A child poses the right arm of a toy dinosaur by hand, 30° up and 8° down, and may pull at it with 90 N; this inner half of the arm carries it on the body. From the shoulder's axis in the arm's seam plane, the body wall lies 7.2 to 9.2 mm inward, with a 6.25 mm hole, two curved slots between 6.15 and 9.45 mm radius that allow the swing, and a recess for a rubber ring of 7 mm bore and 1.5 mm section whose floor is 7.37 mm inward. Inside the wall a washer, 9 by 0.8 mm, with a 2.2 mm screw, 8 mm long, holds the arm. The outer half takes screws 30 mm forward and 2 mm down, and 8.5 mm forward and 7.8 mm down, in 4.4 mm bosses that reach 1 mm into this half. The front boss passes through a separate claw, which reaches 4.3 mm into this half and must be trapped between the two. 100,000 a year.

One journal carries the arm on the body, so it is moulded in one piece with this half. It is 6 mm across and ends level with the wall's inner face, where the washer sits. The screw reaches 8 - 0.8 = 7.2 mm into it, about 5.4 mm of that behind its point. A 90 N pull along the journal, spread over π × 2.2 × 5.4 = 37 mm², is 2.4 MPa, little for ABS. A sideways pull at the claw levers the arm against the body and loads the screw several times more, which needs a test.

The arm's face stands 6.2 mm inward. That leaves 1.17 mm for the 1.5 mm ring, and its squeeze gives the friction that holds a pose. Two curved lugs, each 60° long, run in the wall's slots and stop the swing at both ends. The 90 N across the claw's tip, 60 mm from the shoulder, puts 90 × 60 / (2 × 7.8) = 346 N on each lug. In a wall 2 mm thick, only 2 by 2.8 mm of a lug's end would meet it, at 62 MPa, and ABS yields near 45 MPa. So the lugs reach 11 mm inward, and the body's designer is asked for a wall 4 mm thick at the slots' ends, clear of the washer. The pressure there is then 346 / (3.8 × 2.8) = 33 MPa, and the bending at the lug's root, 8.2 mm long, is about the same; a lug 36° long would bend at 90 MPa. The body's slots must also be 24° longer, or the arm would swing 14° instead of 38°, and free at their full width down to 11.2 mm inward.

The lugs bend the arm's own wall too, so it is 5.2 mm thick all round the journal, out to 11 mm from the axis. The force acts 2.9 mm from the arm's face, so 5.5 mm from the middle of this wall: 346 × 5.5 = 1900 N mm, half past each end of the lug. On a strip about 6 mm wide that is 6 × 950 / (6 × 5.2²) = 35 MPa, and the force itself adds 173 / (6 × 5.2) = 6 MPa, 41 MPa in all. The bending alone would be 280 MPa in a wall of 1.5 mm, and 53 MPa in one of 4 mm. So thick a wall cools slowly and may sink under the rubber ring, whose squeeze is only 0.33 mm; the first mouldings must be measured there.

Elsewhere the wall is 1.5 mm thick. Two tubes take the screws from this hidden side. A pocket follows the claw's outline with 0.25 mm of room. The claw widens forward, so the pocket alone would let it slide out; the outer half's front boss, which passes through the claw into this half's tube, holds it once the arm is closed.

The model, in FreeCAD:

```python
"""Right arm inner. x is inward from the arm's seam plane, y rearward, z up; the shoulder's axis is at y = 84, z = 105.
It is built as the left arm's, with x outward, and mirrored at the end. ARM_X and SHOULDER_PAD_X count from the middle of the body."""

import math
import FreeCAD as App
import Part
from FreeCAD import Vector

ARM_X = 39.5
SHOULDER = (84, 105)
WALL = 2
THIN_WALL = 1.5
DRAFT = 1
SEAM = 0.1
GROOVE_W, GROOVE_DEPTH = 0.7, 0.5  # panel lines
SPIGOT = 1
PILOT_D, CLEAR_D, HEAD_ROOM_D, BOSS_D, TUBE_D, SEAT = 1.7, 2.4, 4.6, 4.4, 6.8, 2  # SEAT: what lies under a head
FOREARM = [(45, 107.5), (47.5, 111.5), (59.5, 113), (67, 111), (67, 89), (60, 85), (51, 89.5), (45, 98)]
FOREARM_OUT = [(45.4, 107.3), (47.8, 111), (59.5, 112.5), (66.6, 110.6), (66.6, 89.3), (60, 85.5), (51.4, 89.9), (45.4, 98.1)]
UPPER_ARM = [(60, 109), (82, 116), [95.3, 105], (86, 94), (69, 87), (60, 90)]
ARM_HALF, UPPER_ARM_HALF, ELBOW = 6.5, 6.2, (62.5, 99)
FOREARM_GROOVE = ((46, 98), (60, 97.5))
CLAW = [(58, 107.5), (35.5, 110), [28.5, 100.5], (24.5, 88), (26.8, 85.2), (28.5, 85.5), (33.5, 91), (35.5, 82.5), (38, 82), (44, 87.5), (50, 97.5), (58, 98.5)]
CLAW_X, KNUCKLE, KNUCKLE_D = -4.3, (48.5, 92.5), 11.5
SHOULDER_PAD_X = 32.3
ARM_JOURNAL_D = 6
ARM_STOP_R = (6.4, 9.2)
ARM_STOP_HALF = 30
ARM_STOP_X = -11  # the lugs' inner end; the body's wall must be 4 mm thick where they stop
ARM_PAD_D = 22  # round the journal the wall is thick, as the lugs bend it
ARM_SCREWS = [(54, 103), (75.5, 97.2)]


def poles(points, spots):
    """The poles of the Bezier curve that passes through the points at those parameters."""
    n, points = len(points) - 1, list(points)
    rows = [[math.comb(n, k) * t ** k * (1 - t) ** (n - k) for k in range(n + 1)] for t in spots]
    for i in range(n + 1):
        for j in range(n + 1):
            if j != i:
                f = rows[j][i] / rows[i][i]
                rows[j], points[j] = [a - f * b for a, b in zip(rows[j], rows[i])], points[j] - points[i] * f
    return [p * (1 / rows[i][i]) for i, p in enumerate(points)]


def spacing(lines):
    """Parameters from 0 to 1 that suit all these lines of points."""
    steps = [sum((line[k + 1] - line[k]).Length for line in lines) for k in range(len(lines[0]) - 1)]
    return [sum(steps[:k]) / sum(steps) for k in range(len(steps) + 1)]


def facets(net, corners):
    """The curved edges of two rings of points, and the normals that meet at each point."""
    n = len(net[0])
    rims, normals = ([], []), {}
    for a, b in zip(corners, [*corners[1:], corners[0] + n]):
        columns = [k % n for k in range(a, b + 1)]
        across = spacing([[ring[k] for k in columns] for ring in net])
        for i, ring in enumerate(net):
            curve = Part.BezierCurve()
            curve.setPoles(poles([ring[k] for k in columns], across))
            rims[i].append(curve.toShape())
            for k, u in zip(columns, across):
                normal = curve.getD1(u)[1].cross(net[1][k] - net[0][k])
                normals.setdefault((i, k), []).append(normal * (1 / normal.Length))
    return rims, normals


def pod(rings, corners, wall=0):
    """A solid between two flat rings of points, smooth but for the corners round a ring; the second ring lies at the lower x.
    With wall, the room inside it, which reaches the first ring."""
    net = [[Vector(*p) for p in ring] for ring in rings]
    rims, normals = facets(net, corners)
    if wall:
        middles = [sum(ring, Vector()) * (1 / len(ring)) for ring in net]
        inward = math.copysign(1, sum(ways[0].dot(middles[i] - net[i][k]) for (i, k), ways in normals.items()))
        for (i, k), ways in normals.items():
            # a point of a flat end moves within that end
            up = Vector(1, 0, 0)
            moved = up * (wall if i == 1 else 0)
            ways = [w * inward for w in ways]
            ways = [(w, w - up * w.dot(up)) for w in ways]
            for _ in range(12):
                step = sum((free * (wall - w.dot(moved)) for w, free in ways), Vector())
                moved = moved + step * (1 / len(ways))
            net[i][k] = net[i][k] + moved
        rims = facets(net, corners)[0]
    return Part.makeLoft([Part.Wire(rim) for rim in rims], True, True)


def strokes(points, x=0):
    """The edges through corners (y, z) at that x; a point in square brackets lies on an arc between its neighbours."""
    edges, ring = [], [*points, points[0]]
    for k, p in enumerate(points):
        if isinstance(p, list):
            edges.append(Part.Arc(Vector(x, *ring[k - 1]), Vector(x, *p), Vector(x, *ring[k + 1])).toShape())
        elif not isinstance(ring[k + 1], list):
            edges.append(Part.LineSegment(Vector(x, *p), Vector(x, *ring[k + 1])).toShape())
    return edges


def outline(points, x=0):
    return Part.Face(Part.Wire(strokes(points, x)))


def inset(points, by):
    """The same outline, smaller by so much all round."""
    edges, out = strokes(points), []
    turn = math.copysign(1, sum(p[0] * q[1] - q[0] * p[1] for p, q in zip(points, [*points[1:], points[0]])))

    def inward(edge, t):
        return Vector(turn, 0, 0).cross(edge.tangentAt(t))

    k = -1
    for p in points:
        if isinstance(p, list):
            way = inward(edges[k], edges[k].Curve.parameter(Vector(0, *p)))
        else:
            k += 1
            a = inward(edges[k - 1], edges[k - 1].LastParameter)
            b = inward(edges[k], edges[k].FirstParameter)
            way = (a + b) * (1 / (1 + a.dot(b)))
        out.append(type(p)((p[0] + way.y * by, p[1] + way.z * by)))
    return out


def slab(points, start, end, wall=0, draft=DRAFT):
    """The outline, less wall all round, drawn along x from start, where it has its size, to end."""
    if not draft:
        return outline(points, start).extrude(Vector(end - start, 0, 0))
    lean = abs(end - start) * math.tan(math.radians(draft))
    return Part.makeLoft([Part.Wire(strokes(inset(points, wall + more), x)) for x, more in ((start, 0), (end, lean))], True, True)


def peg(at, d, start, end, draft=DRAFT):
    """A round post or hole along x, d across at start; it narrows toward end by the draft."""
    base, way = Vector(start, *at), Vector(math.copysign(1, end - start), 0, 0)
    high = abs(end - start)
    if not draft:
        return Part.makeCylinder(d / 2, high, base, way)
    return Part.makeCone(d / 2, d / 2 - high * math.tan(math.radians(draft)), high, base, way)


def drill(at, d, start, end):
    return peg(at, d, start, end, 0)


def turned(points):
    """The outline (radius, height) turned about z."""
    return outline(points).revolve(Vector(0, 0, 0), Vector(0, 0, 1), 360)


def dome(r, low, top):
    """For turned: the arc of a sphere, from the radius r at the height low up to the axis."""
    ball = (r * r + (top - low) ** 2) / (2 * (top - low))
    return [(r, low), [r / 2, top - ball + math.sqrt(ball * ball - r * r / 4)], (0, top)]


def sector(at, radii, a0, a1):
    (r0, r1), middle = radii, (a0 + a1) / 2
    return [polar(at, r1, a0), list(polar(at, r1, middle)), polar(at, r1, a1), polar(at, r0, a1), list(polar(at, r0, middle)), polar(at, r0, a0)]


def polar(at, radius, angle):
    return at[0] + radius * math.cos(math.radians(angle)), at[1] + radius * math.sin(math.radians(angle))


def bearing(a, b):
    """The angle of the line from a to b."""
    return math.degrees(math.atan2(b[1] - a[1], b[0] - a[0]))


def groove(a, b):
    """The outline of a panel line from a to b."""
    return [polar(end, way * GROOVE_W / 2, bearing(a, b) + 90) for end, way in ((a, -1), (b, -1), (b, 1), (a, 1))]


def arm_body(wall=0):
    forearm = pod([[(0, *p) for p in FOREARM], [(-ARM_HALF, *p) for p in FOREARM_OUT]], (0, 1, 3, 4, 5), wall)
    upper_arm = slab(UPPER_ARM, 0, -(UPPER_ARM_HALF - wall), wall=wall)
    return forearm.fuse(upper_arm).removeSplitter()


def post(at, d, start, end):
    """A boss that is d across at its free end, start, and widens toward the wall."""
    return peg(at, d, start, end, -0.6)


def screw_tubes(places):
    """For the shell that the screws enter: the tubes, and the holes in them."""
    tubes = [post(at, TUBE_D, 0, -34) for at in places]
    holes = [shape for at in places for shape in (drill(at, BOSS_D + 0.15, 1, -SPIGOT), drill(at, CLEAR_D, 0, -34),
                                                  post(at, HEAD_ROOM_D, -(SPIGOT + SEAT), -34))]
    return tubes, holes


def claw_room():
    reach = CLAW_X - SEAM
    return slab(CLAW, 0.01, reach, wall=-0.25, draft=0.6), peg(KNUCKLE, KNUCKLE_D + 0.5, 0.01, reach, draft=0.6)


def make_left_arm_inner():
    shell = arm_body()
    shell = shell.cut(slab(groove(*FOREARM_GROOVE), -11, -4, draft=0).cut(arm_body(GROOVE_DEPTH)))
    posts, holes = screw_tubes(ARM_SCREWS)
    inside = SHOULDER_PAD_X - WALL - ARM_X
    posts.append(post(SHOULDER, ARM_PAD_D, -1, -8))

    elbow = turned([(0, 0), (4.3, 0), *dome(4.2, 0.7, 1.8)])
    elbow.Placement = App.Placement(Vector(0.6 - ARM_HALF, *ELBOW), App.Rotation(Vector(0, 1, 0), -90))
    shell = shell.fuse(elbow)
    shell = shell.fuse(drill(SHOULDER, ARM_JOURNAL_D, -UPPER_ARM_HALF + 0.5, inside))
    for a in (0, 180):
        shell = shell.fuse(slab(sector(SHOULDER, ARM_STOP_R, a - ARM_STOP_HALF, a + ARM_STOP_HALF), -UPPER_ARM_HALF + 0.5, ARM_STOP_X, draft=0))
    shell = shell.removeSplitter()
    holes.append(drill(SHOULDER, PILOT_D, 0, inside - 1))

    shell = shell.cut(arm_body(THIN_WALL).cut(posts))
    tang, knuckle = claw_room()
    tang = tang.cut([post(at, TUBE_D + 0.02, 2, -8) for at in ARM_SCREWS])
    for shape in (*holes, tang, knuckle):
        shell = shell.cut(shape)
    return shell.removeSplitter()


left = make_left_arm_inner()

result = left.mirror(Vector(0, 0, 0), Vector(1, 0, 0))
Part.show(result)
```
